The floating platform of a stabilized camera. Datum: its pivots' centre, x toward the tail.

- Below: a carrier foot, 32 x 77 mm, at 84 mm under the datum, with M5 screws at x = ±9, y = -31 and 27.
- Four motor magnets at 40, 140, 220 and 320 degrees, and two sensor plates at 90 and 270. Each needs a face 155 mm from the datum and square to the line from it, 62 degrees from horizontal.
- On top: two dovetail jaws, 120 mm long, round x = 10. A safety screw at x = -155 lets the slide move 20 mm.
- Underneath: a gyro at x = -78, with four M4 screws on a 52 mm circle. Its lead comes down through a grommet in a 16 mm hole at x = -52, y = -100.
- A fixed arm, 32 mm wide, rises to 87 mm below the datum from x = 85 to 114, while the platform leans 2.6 degrees and turns 4 degrees each way.
- Also carried: stop blocks at x = 104, trim plates at y = ±103, a wedge's block at x = -74.
- Keys must reach bolts below at x = -98 and 82, y = ±42.
- Load: 780 N at the datum, any direction.
- 30 a year.

Six inclined faces and a flat floor can come from one sheet: a laser-cut octagon with six petals bent up by 62 degrees. That needs no tooling at 30 a year and no joints between magnets and floor. 5052 takes the bends, whose inside radius equals the 4 mm thickness.

A fore-and-aft load of 780 N, 82 mm above the sheet, makes 64 N m. With half on each side of the foot, and only its 77 mm width at work, the sheet sees 156 MPa, against a yield of about 190; a load test must confirm it.

Sideways the foot is only 32 mm wide, but the jaws bring the same 64 N m close to it. Their screws stand at y = -42 and 55, 97 mm apart, so each jaw pulls or presses with 660 N. The near jaw's screws are in line with the foot's edge, the far jaw's 20 mm beyond the other edge. That makes 13 N m there, and 155 MPa with only the foot's 32 mm at work. The load test must cover this direction too.

A 72 x 56 mm window lets the fixed arm's top through when the platform leans. A tongue, 40 mm wide, carries the safety screw's slot forward. Four 12 mm holes pass the keys. Screws from above are countersunk where the slide runs over them, and clinch nuts give the thin sheet strong threads. The jaws' dowel holes come last, reamed through the jaws.

CAD program (FreeCAD, mm):

```python
"""Platform."""

import math
import FreeCAD as App
import Part
from FreeCAD import Vector

CLEAR = {3: 3.4, 4: 4.5, 5: 5.5, 8: 9}
DOWEL_D = 6
STOP_SCREWS = (16, 26)
BUFFER_PROUD = 1.2  # a buffer stands so far out of its stop block; once it is pressed flush, the fixed arm meets the block itself
LINK_HALF = 16
CLINCH_D = 6.4  # seat of an M5 clinch nut
PLATE, BEND_R, PETAL_ANGLE = 4, 4, 62
PLATFORM_Z = -84
MOTOR_WAYS, SENSOR_WAYS = (40, 140, 220, 320), (90, 270)
MAGNET_SEAT = 155
MOTOR_RISE = 10
PETAL_WIDTH = 46
PETAL_END = 32
PETAL_SCREWS = 15
YAW_STOP_X = 104
YAW_STOP_GAP = 8.2
CARRIER_SCREWS = [(x, y) for x in (-9, 9) for y in (-31, 27)]
RAIL_X = (-98, 82)
RAIL_SCREWS = 42
GYRO_X, GYRO_BOLTS, GYRO_LEAD, GROMMET_R = -78, 26, (-52, -100), 8
DOVETAIL_HALF = 32
JAW_X = 10
JAW_SCREWS = (-48, -14, 48)
JAW_DOWELS = (-31, 31)
JAW_SCREW_Y = 42
GIB = 13
GIB_TAPER = 1.5
GIB_BLOCK_X = -74
GIB_BLOCK_SCREWS = (47, 59)
SAFETY_X, SLIDE_TRAVEL, TONGUE_HALF, TONGUE_END = -155, 20, 20, -177  # the slot ends the slide's travel; the sliding dovetail plate, not this sheet, has a thread at each length of the slot
CLAMP_SCREWS = 14
TRIM_Y = 103
PLATFORM_TOP = PLATFORM_Z + PLATE


def pos(x, y, z=0):
    return App.Placement(Vector(x, y, z), App.Rotation())


def rot(axis, angle):
    return App.Placement(Vector(0, 0, 0), App.Rotation(axis, angle))


X, Y, Z = Vector(1, 0, 0), Vector(0, 1, 0), Vector(0, 0, 1)


def polar(radius, angle):
    return radius * math.cos(math.radians(angle)), radius * math.sin(math.radians(angle))


def ring(radius, count, z=0):
    """Places on a circle about Z, evenly spaced, half a step from +X."""
    return [rot(Z, (k + 0.5) * 360 / count) * pos(radius, 0, z) for k in range(count)]


def grid(size, z=0):
    return [pos(x * size[0] / 2, y * size[1] / 2, z) for x in (-1, 1) for y in (-1, 1)]


def drilled(d, depth):
    """A hole that goes down from its place."""
    return Part.makeCylinder(d / 2, depth, Vector(0, 0, -depth))


def countersunk(d, depth):
    """A clearance hole for an ISO 10642 head."""
    r, head = CLEAR[d] / 2, 1.12 * d
    cone = Part.makeCone(r, head, head - r, Vector(0, 0, r - head))
    return cone.fuse(Part.makeCylinder(r, depth - (head - r), Vector(0, 0, -depth)))


def put(shape, places):
    return [shape.transformed(place.toMatrix()) for place in places]


def rail_points():
    return [(x, y) for x in RAIL_X for y in (-RAIL_SCREWS, RAIL_SCREWS)]


def stop_holes(places, z, screws=STOP_SCREWS):
    return [place * pos(x, 0, z) for place in places for x in screws]


def petal_place(way, seat, rise=0):
    """On a petal, z toward the centre and x up the petal."""
    return rot(Z, way) * rot(Y, -PETAL_ANGLE) * pos(rise, 0, -seat)


def bend_start(z, seat):
    """How far from the middle a plate at z begins to bend up into a petal."""
    c, s = polar(1, PETAL_ANGLE)
    return (seat + z * c) / s - (BEND_R + PLATE) * math.tan(math.radians(PETAL_ANGLE / 2))


def petal(way, z, seat):
    start, (c, s) = bend_start(z, seat), polar(1, PETAL_ANGLE)

    def point(x, height):
        return Vector(x, -PETAL_WIDTH / 2, height)

    def arc(r, a):
        dx, dz = polar(r, a - 90)
        return point(start + dx, z + PLATE + BEND_R + dz)

    def tip(depth):
        return point(depth * s + PETAL_END * c, PETAL_END * s - depth * c)

    inner, outer = BEND_R, BEND_R + PLATE
    profile = Part.Wire([
        Part.Arc(arc(inner, 0), arc(inner, PETAL_ANGLE / 2), arc(inner, PETAL_ANGLE)).toShape(),
        Part.makeLine(arc(inner, PETAL_ANGLE), tip(seat - PLATE)),
        Part.makeLine(tip(seat - PLATE), tip(seat)),
        Part.makeLine(tip(seat), arc(outer, PETAL_ANGLE)),
        Part.Arc(arc(outer, PETAL_ANGLE), arc(outer, PETAL_ANGLE / 2), arc(outer, 0)).toShape(),
        Part.makeLine(arc(outer, 0), arc(inner, 0)),
    ])
    piece = Part.Face(profile).extrude(Vector(0, PETAL_WIDTH, 0))
    return piece.rotated(Vector(0, 0, 0), Z, way)


def octagon(z, seats, front, back):
    """A plate's flat middle, with a side under each petal."""
    sides = sorted([(0, back), (180, -front)] + [(way, bend_start(z, seat)) for way, seat in seats.items()])
    points = []
    for k, (a, p) in enumerate(sides):
        b, q = sides[(k + 1) % len(sides)]
        (ca, sa), (cb, sb) = polar(1, a), polar(1, b)
        turn = ca * sb - sa * cb
        points.append(Vector((p * sb - q * sa) / turn, (q * ca - p * cb) / turn, z))
    return Part.Face(Part.makePolygon(points + points[:1])).extrude(Vector(0, 0, PLATE))


def rounded_plate(x, y, length, width, r):
    """A plate with round corners, from its low corner at x, y."""
    box = Part.makeBox(length, width, PLATE, Vector(x, y, PLATFORM_Z))
    upright = [e for e in box.Edges if e.BoundBox.ZLength > PLATE / 2]
    return box.makeFillet(r, upright)


def slot(x, travel, width):
    h, r, z = travel / 2, width / 2, PLATFORM_Z
    outline = Part.Wire([
        Part.makeLine(Vector(x - h, -r, z), Vector(x + h, -r, z)),
        Part.Arc(Vector(x + h, -r, z), Vector(x + h + r, 0, z), Vector(x + h, r, z)).toShape(),
        Part.makeLine(Vector(x + h, r, z), Vector(x - h, r, z)),
        Part.Arc(Vector(x - h, r, z), Vector(x - h - r, 0, z), Vector(x - h, -r, z)).toShape(),
    ])
    return Part.Face(outline).extrude(Vector(0, 0, PLATE))


PLATFORM_SEATS = dict.fromkeys(MOTOR_WAYS + SENSOR_WAYS, MAGNET_SEAT)


def platform_plan():
    plan = octagon(PLATFORM_Z, PLATFORM_SEATS, -128, 128)
    plan = plan.fuse(rounded_plate(TONGUE_END, -TONGUE_HALF, 70, 2 * TONGUE_HALF, 8)).removeSplitter()
    openings = [
        rounded_plate(85 - 72 / 2, -56 / 2, 72, 56, 4),
        slot(SAFETY_X, SLIDE_TRAVEL, CLEAR[5]),
    ]
    for x, y in rail_points():  # the driver reaches the base mounts through these
        openings.append(Part.makeCylinder(6, PLATE, Vector(x, y, PLATFORM_Z)))
    openings.append(Part.makeCylinder(GROMMET_R, PLATE, Vector(*GYRO_LEAD, PLATFORM_Z)))
    return plan.cut(openings)


def petal_holes(seat):
    return [petal_place(way, seat - PLATE, MOTOR_RISE) * pos(0, y) for way in MOTOR_WAYS for y in (-PETAL_SCREWS, PETAL_SCREWS)]


GIB_AT = pos(JAW_X, DOVETAIL_HALF + GIB) * rot(Z, GIB_TAPER) * pos(0, -DOVETAIL_HALF)  # the far jaw, set off by the gib
JAWS = [pos(JAW_X, 0) * rot(Z, 180), GIB_AT]


def jaw_holes(along, z):
    return [jaw * pos(x, JAW_SCREW_Y, z) for jaw in JAWS for x in along]


def clinch_places(z):
    return jaw_holes(JAW_SCREWS, z) + grid((2 * CLAMP_SCREWS, 2 * TRIM_Y), z) + [pos(GIB_BLOCK_X, y, z) for y in GIB_BLOCK_SCREWS]


YAW_STOPS = [pos(YAW_STOP_X, side * (LINK_HALF + YAW_STOP_GAP + BUFFER_PROUD), PLATFORM_Z) * rot(Z, 90 * side) for side in (-1, 1)]

platform = platform_plan()
platform = platform.fuse([petal(way, PLATFORM_Z, seat) for way, seat in PLATFORM_SEATS.items()]).removeSplitter()

holes = put(drilled(CLEAR[4], PLATE), petal_holes(MAGNET_SEAT))
holes += put(countersunk(5, PLATE), [pos(x, y, PLATFORM_TOP) for x, y in CARRIER_SCREWS])
holes += put(countersunk(4, PLATE), [pos(GYRO_X, 0) * place for place in ring(GYRO_BOLTS, 4, PLATFORM_TOP)])
holes += put(countersunk(4, PLATE), stop_holes(YAW_STOPS, PLATE))
holes += put(drilled(CLINCH_D, PLATE), clinch_places(PLATFORM_TOP))
holes += put(drilled(DOWEL_D, PLATE), jaw_holes(JAW_DOWELS, PLATFORM_TOP))

result = platform.cut(holes).removeSplitter()
Part.show(result)
```
